The last gear in a robot's flipper drive turns the cross shaft that carries both flippers of one end. It must halve the speed of a 20-tooth pinion, module 3, 20 degrees, 32 mm wide, on 90 mm centres.

The shaft is 25 mm, with two 8 mm keys on opposite sides, 50 mm long and 3 mm proud. Measured inboard from the end of a bearing sleeve on that shaft, screw heads limit the toothed part to 33 mm. Beyond 41 mm only a 52 mm opening round the shaft is free, as far as 48 mm. The gear must not drift along the shaft.

It turns at under 4 rpm, often stands still under 290 N m, and sees 500 N m when a torque limiter slips. Grease is brushed on; there is no oil bath. We build 120 a year and want the weight down.

Forty teeth of module 3 give the 2:1 ratio on 90 mm centres. At 500 N m the teeth carry 500 / 0.06 = 8.3 kN. Over a 30 mm face that is about 240 MPa at the root (form factor 0.39), so I use 42CrMo4, bought at about 30 HRC, and hob the teeth in that state.

The 30 mm face starts 2 mm from the sleeve and so ends before the screw heads. A 48 mm hub, 14 mm long, goes on into the opening with 2 mm round it.

Two keyways share the torque: 20 kN each over about 40 x 3 mm is 170 MPa, where a single key would see twice that. An M6 set screw in the hub, at right angles to the keys, stops the gear drifting.

Eight 21 mm holes on a 74 mm circle take out 0.65 kg and leave almost 9 mm of rim under the teeth.

The model, in CadQuery:

```python
"""Flipper gear. z = 0 is its outboard face, 2 mm inboard of the sleeve's end; z runs inboard."""

import math
import cadquery as cq

KEY_W = 8
KEY_PROUD = 3.3
KEY_PLAY = 0.02
SHAFT_D = 25
MODULE, GEAR_TEETH, BACKLASH = 3, 40, 0.2
GEAR_FACE = 30
GEAR_HUB_L = 14
GEAR_HUB = 48
GEAR_HOLES, GEAR_HOLE_D, GEAR_HOLE_CIRCLE = 8, 21, 74
GEAR_BORE, SET_SCREW, GEAR_SET_Z = 25.02, 6, GEAR_FACE + 5
CHAMFER = 0.5


def polar(r, degrees):
    return r * math.cos(math.radians(degrees)), r * math.sin(math.radians(degrees))


GEAR_L = GEAR_FACE + GEAR_HUB_L


def tooth_gaps(teeth, length):
    """The gaps of an involute gear of 20 degrees, with a tooth on +x."""
    pitch = MODULE * teeth / 2
    base, root, tip = pitch * math.cos(math.radians(20)), pitch - 1.25 * MODULE, pitch + MODULE + 0.3
    involute = lambda r: math.tan(a := math.acos(min(base / r, 1))) - a
    half = lambda r: math.degrees((math.pi * MODULE / 2 + BACKLASH) / (2 * pitch) + involute(r) - involute(pitch))
    flank = [polar(r, half(r)) for r in (base + (tip - base) * (k / 5) ** 1.5 for k in range(6))]
    mirrored = [(x, -y) for x, y in reversed(flank)]
    gap = (
        cq.Workplane("XY")
        .moveTo(*polar(root, half(base)))
        .lineTo(*flank[0])
        .spline(flank[1:], includeCurrent=True)
        .threePointArc((tip, 0), mirrored[0])
        .spline(mirrored[1:], includeCurrent=True)
        .lineTo(*polar(root, -half(base)))
        .threePointArc((root, 0), polar(root, half(base)))
        .close()
        .extrude(length)
        .val()
    )
    return cq.Workplane("XY").polarArray(0, 180 / teeth, 360, teeth).eachpoint(lambda loc: gap.moved(loc))


GEAR_TIP = MODULE * (GEAR_TEETH + 2)

gear = (
    cq.Workplane("XY")
    .circle(GEAR_TIP / 2)
    .extrude(GEAR_FACE)
    .faces(">Z")
    .edges()
    .chamfer(CHAMFER)
    .faces(">Z")
    .workplane()
    .circle(GEAR_HUB / 2)
    .extrude(GEAR_HUB_L)
    .faces(">Z")
    .workplane()
    .hole(GEAR_BORE)
    .faces("<Z or >Z")
    .edges()
    .chamfer(CHAMFER)
)
gear = gear.cut(tooth_gaps(GEAR_TEETH, GEAR_FACE))

keyways = cq.Workplane("XY").rect(SHAFT_D + 2 * KEY_PROUD, KEY_W + KEY_PLAY).extrude(GEAR_L)
holes = (
    cq.Workplane("XY")
    .polarArray(GEAR_HOLE_CIRCLE / 2, 0, 360, GEAR_HOLES)
    .circle(GEAR_HOLE_D / 2)
    .extrude(GEAR_FACE)
)
set_screw = cq.Workplane("XZ", origin=(0, 0, GEAR_SET_Z)).circle(SET_SCREW / 2).extrude(-GEAR_HUB)

result = gear.cut(keyways).cut(holes).cut(set_screw)
```
